When a trainee boards a simulator, the parked cockpit lies on a low beam carried by two uprights, and a foot at the front edge can put 1.3 kN on one of them. Measured from the upright's lower end, the underside of the beam is at 152 mm and a 30 mm square rail from the rig's base meets one side at 68 mm; both are slotted profile with 8 mm slots. Below, a levelling foot enters with 20 mm of M8 stem. The room is dry, and 40 uprights a year are wanted.

At 152 mm long, a 30 mm square bar is far too stocky to buckle under 1.3 kN, so the same slotted 6063 profile as the beam and rail will do. It is sawn square at both ends.

The profile's core hole is already the tapping size for M8. Tapped 24 mm deep, it takes the foot's 20 mm stem directly. An 11 mm cross-hole, 20 mm below the top, holds a connector that draws the beam down onto the end face. The rail needs nothing cut here: its anchor sits in the side slot, so its height can be set during assembly.

The model, in build123d:

```python
"""Rest post. The origin is at mid-length and x runs up: the foot's end is at x = -76, the beam's at x = 76."""

from functools import cache
from build123d import *

PITCH = {3: 0.5, 4: 0.7, 5: 0.8, 6: 1, 8: 1.25, 10: 1.5, 12: 1.75}  # ISO metric coarse
TAP_DRILL = {3: 2.5, 4: 3.3, 5: 4.2, 6: 5, 8: 6.8, 10: 8.5, 12: 10.2}
BAR, BAR_CORNER, CORE = 30, 2, TAP_DRILL[8]
SLOT, LIP, SLOT_ROOM, SLOT_DEPTH, SLOT_FLOOR = 8.2, 2.2, 16.5, 9, 8.5
ANCHOR_SCREW = 20
BARREL_D = 11
REST_POST = 152
LOW = (Align.CENTER, Align.CENTER, Align.MIN)
SIDES = (-1, 1)


def facing(at, normal, x_dir=None):
    """A place whose z axis is the normal."""
    return Location(Plane(origin=at, z_dir=normal, x_dir=x_dir))


def hole(at, along, d, depth, **more):
    """A drilled hole, from its mouth inward."""
    return dict(at=tuple(Vector(at)), along=tuple(Vector(along)), d=d, depth=depth, **more)


def tapped(at, along, thread, depth):
    return hole(at, along, TAP_DRILL[thread], depth + 3 * PITCH[thread], tap=thread, tap_depth=depth)


def drill(holes):
    """Cuts holes, with their threads, countersinks and drill points, from the piece being built."""
    for h in holes:
        r = h.get("ream", h["d"]) / 2
        with Locations(facing(h["at"], h["along"])):
            Cylinder(r, h["depth"], align=LOW, mode=Mode.SUBTRACT)
            if "tap" in h:
                Cylinder(h["tap"] / 2, h["tap_depth"], align=LOW, mode=Mode.SUBTRACT)
            if "countersink" in h:
                Cone(h["countersink"] / 2, r / 2, h["countersink"] / 2 - r / 2, align=LOW, mode=Mode.SUBTRACT)
            if h.get("blind"):
                with Locations((0, 0, h["depth"])):
                    Cone(r, 0, 0.6 * r, align=LOW, mode=Mode.SUBTRACT)


def slot_cut(depth, floor):
    """A T-slot that opens toward +x, from x = 0 inward."""
    half = [(1, SLOT / 2), (-LIP, SLOT / 2), (-LIP, SLOT_ROOM / 2), ((SLOT_ROOM - floor) / 2 - depth, SLOT_ROOM / 2), (-depth, floor / 2)]
    with BuildSketch() as slot:
        Polygon(*half, *((x, -y) for x, y in reversed(half)), align=None)
    return slot.sketch


@cache
def bar_section(cores=(0,)):
    height = BAR * len(cores)
    slots = [Pos(side * BAR / 2, y) * Rot(0, 0, 90 - 90 * side) for y in cores for side in SIDES]
    slots += [Pos(0, side * height / 2) * Rot(0, 0, 90 * side) for side in SIDES]
    with BuildSketch() as section:
        RectangleRounded(BAR, height, BAR_CORNER)
        with Locations(*slots):
            add(slot_cut(SLOT_DEPTH, SLOT_FLOOR), mode=Mode.SUBTRACT)
        with Locations(*((0, y) for y in cores)):
            Circle(CORE / 2, mode=Mode.SUBTRACT)
        if len(cores) > 1:
            Polygon((-12, -3.5), (-4, -9), (4, -9), (12, -3.5), (12, 3.5), (4, 9), (-4, 9), (-12, 3.5), align=None, mode=Mode.SUBTRACT)
    return section.sketch


def along_x(section):
    """A section that stands across x, its first axis along y."""
    return section.moved(Location(Plane.YZ))


def barrel_hole(x, y=0):
    return hole((x, y, -BAR / 2), (0, 0, 1), BARREL_D, BAR - SLOT_DEPTH + 2)


def core_threads(length, sides=SIDES):
    return [tapped((side * length / 2, 0, 0), (-side, 0, 0), 8, 24) for side in sides]


REST_POST_HOLES = [barrel_hole(REST_POST / 2 - ANCHOR_SCREW), *core_threads(REST_POST, (-1,))]
length = REST_POST
holes = REST_POST_HOLES

with BuildPart() as bar:
    extrude(along_x(bar_section()), length / 2, both=True)
    drill(holes)

result = bar.part
```
